The fur cover of a cat toy needs a support at its front that keeps pile off the turning ball and holds the cover to two arms. An owner must be able to release it with a fingernail; bumps and tugs at the nose shouldn't.

Datum is the centre of the 45 mm ball, with −x to the nose and y along the axle. The arms are curved shells, 25 mm inner and 28 mm outer radius, that end in round tips at x −12.5. At y −29 one arm has a 5 mm square recess, free from outside down to −26.5. At y 28.5 the other has a 5.6 mm round one, deeper than 3 mm. Both are centred on the axle, where the arms reach radius 29. The cover's lining lies at radius 30.4 and is sewn on by thread. It should hardly show. Plan for 200,000 a year.

This is a springy bow that closes the arms to a ring, injection moulded in clear polycarbonate so that it hardly shows and bends without cracking. It is 1.3 mm thick and 10 mm high, and spans 200°, so its ends pass the axle. The inner radius of 29.1 mm just clears the arms.

Near each end a fork grips the arm's tip: a web stops against its edge and takes bumps, and a 4 mm leaf behind it, with a wedge-shaped heel in front, takes sideways pulls. The leaf stays about 1 mm off the ball.

Beyond the fork a tongue carries a catch, one 4.75 mm square and one 5.35 mm round, that drops into the recess. A 30° ramp lifts it as the bow slides on. The catch reaches in to y 27.2 and the arm's rim before the recess stands at 28.7, so the catch's rear edge, 10.3 mm from the web, is lifted by 1.5 mm. That strains the tongue 1.5 × 1.3 × 1.5 / 10.3² = 2.8%. PC stands about 4% once, but only some 60% of that, 2.4%, in a catch that is opened again and again, as an owner will. So the catches as drawn are too deep: CATCH_Y must go from 27.2 to 27.5. The lift is then 1.2 mm and the strain 1.5 × 1.3 × 1.2 / 10.3² = 2.2%, and the catches still reach at least 1 mm into their recesses.

Five notches along each edge hold the stitches.

The model, in FreeCAD:

```python
"""Stiffener. A bow that closes the yoke to a ring. Each end slides on along its paddle's curve: a fork grips the paddle's tip, and a catch on the tongue beyond drops into the pole."""

import math
import FreeCAD as App
import Part
from FreeCAD import Vector

DRAFT = 1
LEAD_IN = 0.3
WALL = 1.2
YOKE_W = 58
YOKE_IN_R = 25
YOKE_SPINE_R = 28
PADDLE_R = 9.5
PADDLE_X = -3
SQUARE = 5
SQUARE_CORNER = 0.6
STUB_BORE_D = 5.6
BOW_R, BOW_T, BOW_HALF, BOW_SPAN = 29.1, 1.3, 5, 200
FORK_L, FORK_PLAY, HEEL_L = 4, 0.15, 2.5
CATCH_Y, CATCH_PLAY, CATCH_RAMP, RAMP_X = 27.2, 0.25, 30, -1
STITCH_NOTCHES, STITCH_STEP, NOTCH = 5, 26, 1.5

X, Y, Z = Vector(1, 0, 0), Vector(0, 1, 0), Vector(0, 0, 1)


def leg(hypotenuse, other):
    return math.sqrt(hypotenuse**2 - other**2)


def lean(height, draft=DRAFT):
    return height * math.tan(math.radians(draft))


def polygon(points):
    return Part.Face(Part.makePolygon(points + points[:1]))


tip, leaf_r, heel_r = PADDLE_X - PADDLE_R - FORK_PLAY, YOKE_IN_R - FORK_PLAY, YOKE_SPINE_R + FORK_PLAY
heel = [(tip, leg(heel_r, tip)), (tip + HEEL_L, leg(BOW_R + LEAD_IN, tip + HEEL_L)), (tip, leg(BOW_R + LEAD_IN, tip))]
draft = lean(BOW_HALF)

# Catches: a rounded square at one pole, a round stub at the other, both ramped
square = SQUARE - CATCH_PLAY
catch_h = BOW_R + BOW_T / 2 - CATCH_Y
square_catch = Part.makeBox(square, catch_h, square, Vector(-square / 2, -CATCH_Y - catch_h, -square / 2))
corners = [e for e in square_catch.Edges if e.BoundBox.XLength < 0.01 and e.BoundBox.ZLength < 0.01]
square_catch = square_catch.makeFillet(SQUARE_CORNER, corners)
round_catch = Part.makeCylinder((STUB_BORE_D - CATCH_PLAY) / 2, catch_h, Vector(0, CATCH_Y, 0), Y)
ramp_y = CATCH_Y + lean(SQUARE, CATCH_RAMP)
ramp = polygon([
    Vector(RAMP_X, -CATCH_Y, -BOW_HALF),
    Vector(RAMP_X + SQUARE, -ramp_y, -BOW_HALF),
    Vector(RAMP_X + SQUARE, ramp_y, -BOW_HALF),
    Vector(RAMP_X, CATCH_Y, -BOW_HALF),
]).extrude(Vector(0, 0, 2 * BOW_HALF))
catches = [square_catch.cut(ramp), round_catch.cut(ramp)]

profile = polygon([
    Vector(BOW_R, 0, 0),
    Vector(BOW_R + draft, 0, BOW_HALF),
    Vector(BOW_R + BOW_T - draft, 0, BOW_HALF),
    Vector(BOW_R + BOW_T, 0, 0),
    Vector(BOW_R + BOW_T - draft, 0, -BOW_HALF),
    Vector(BOW_R + draft, 0, -BOW_HALF),
])
profile.rotate(Vector(), Z, 180 - BOW_SPAN / 2)
bow = profile.revolve(Vector(), Z, BOW_SPAN)

# Round ends, and notches for the stitches
end_r = BOW_HALF + 0.05
low_end, high_end = Vector(0, -YOKE_W, -end_r), Vector(0, -YOKE_W, end_r)
ends = Part.Wire([
    Part.Arc(low_end, Vector(end_r, -YOKE_W, 0), high_end).toShape(),
    Part.LineSegment(high_end, high_end - X * (2 * BOW_R)).toShape(),
    Part.LineSegment(high_end - X * (2 * BOW_R), low_end - X * (2 * BOW_R)).toShape(),
    Part.LineSegment(low_end - X * (2 * BOW_R), low_end).toShape(),
])
bow = bow.common(Part.Face(ends).extrude(Vector(0, 2 * YOKE_W, 0)))
notches = []
for side in (1, -1):
    for i in range(STITCH_NOTCHES):
        notch = Part.makeCylinder(NOTCH / 2, 4 * WALL, Vector(BOW_R - 2 * WALL, 0, side * BOW_HALF), X)
        notch.rotate(Vector(), Z, 180 - STITCH_STEP * (STITCH_NOTCHES - 1) / 2 + i * STITCH_STEP)
        notches.append(notch)
bow = bow.cut(notches)

# Each fork: a web against the paddle's tip, a leaf behind it and a wedge-shaped heel on its spine
heel_slope = (heel[1][1] - heel[0][1]) / HEEL_L
back_slope = (heel[1][1] - heel[2][1]) / HEEL_L
CURVED = (4, 6)  # the leaf's two sides


def fork_corners(inset, z):
    """Corners of the fork's outline, drawn in by inset. The heel's back ends inside the bow."""
    web_out, web_in, leaf_end = tip - BOW_T + inset, tip - inset, tip + FORK_L - inset
    rise = inset * math.hypot(1, heel_slope)
    outer, inner = leaf_r - inset, leaf_r - BOW_T + inset
    return [
        Vector(web_out, leg(inner, web_out), z),
        Vector(web_out, heel[1][1] + rise + back_slope * (web_out - heel[1][0]), z),
        Vector(heel[1][0], heel[1][1] + rise, z),
        Vector(web_in, heel[0][1] + rise - heel_slope * inset, z),
        Vector(web_in, leg(outer, web_in), z),
        Vector(leaf_end, leg(outer, leaf_end), z),
        Vector(leaf_end, leg(inner, leaf_end), z),
    ]


def sides(points):
    return list(zip(points, points[1:] + points[:1]))


def side_edge(a, b, curved):
    if not curved:
        return Part.LineSegment(a, b).toShape()
    middle = Vector(a.x + b.x, a.y + b.y, 0).normalize() * math.hypot(a.x, a.y)
    return Part.Arc(a, middle + Vector(0, 0, a.z), b).toBSpline().toShape()


def spoke(centre, angle):
    """Point on the rim of the cone that rounds an inner corner."""
    angle = math.radians(angle)
    return centre + Vector(draft * math.cos(angle), draft * math.sin(angle), BOW_HALF)


waist = fork_corners(0, 0)
bottom = sides(fork_corners(draft, -BOW_HALF))
top = sides(fork_corners(draft, BOW_HALF))

# The inner corners are sharp below the middle and conical above it
heel_corner, leaf_corner = waist[3], waist[4]
heel_angle = 90 + math.degrees(math.atan(heel_slope))
leaf_angle = 180 + math.degrees(math.atan2(leaf_corner.y, leaf_corner.x))
top[2] = (top[2][0], spoke(heel_corner, heel_angle))
top[3] = (spoke(heel_corner, 180), spoke(leaf_corner, 180))
top[4] = (spoke(leaf_corner, leaf_angle), top[4][1])

faces = []
rims = {-1: [], 1: []}
for level, outline in ((-1, bottom), (1, top)):
    for i, ((a, b), (c, d)) in enumerate(zip(sides(waist), outline)):
        rim = side_edge(c, d, i in CURVED)
        rims[level].append(rim)
        if i in CURVED:
            faces.append(Part.makeRuledSurface(side_edge(a, b, True), rim))
        else:
            faces.append(polygon([a, b, d, c]))
# Each cone's rim goes between the two sides that it joins
for place, centre, start, end in ((3, heel_corner, heel_angle, 180), (5, leaf_corner, 180, leaf_angle)):
    cone = Part.makeCone(0, draft, BOW_HALF, centre, Z, end - start)
    cone.rotate(centre, Z, start)
    faces += [f for f in cone.Faces if isinstance(f.Surface, Part.Cone)]
    rims[1][place:place] = [Part.makeCircle(draft, centre + Vector(0, 0, BOW_HALF), Z, start, end)]
for rim in rims.values():
    faces.append(Part.Face(Part.Wire(rim)))

shell = Part.makeShell(faces)
shell.sewShape()
fork = Part.makeSolid(shell)

# The catches are lifted 1.5 mm, which strains their tongues by 2.8%.
result = bow.multiFuse([fork, fork.mirror(Vector(), Y)] + catches).removeSplitter()
Part.show(result)
```
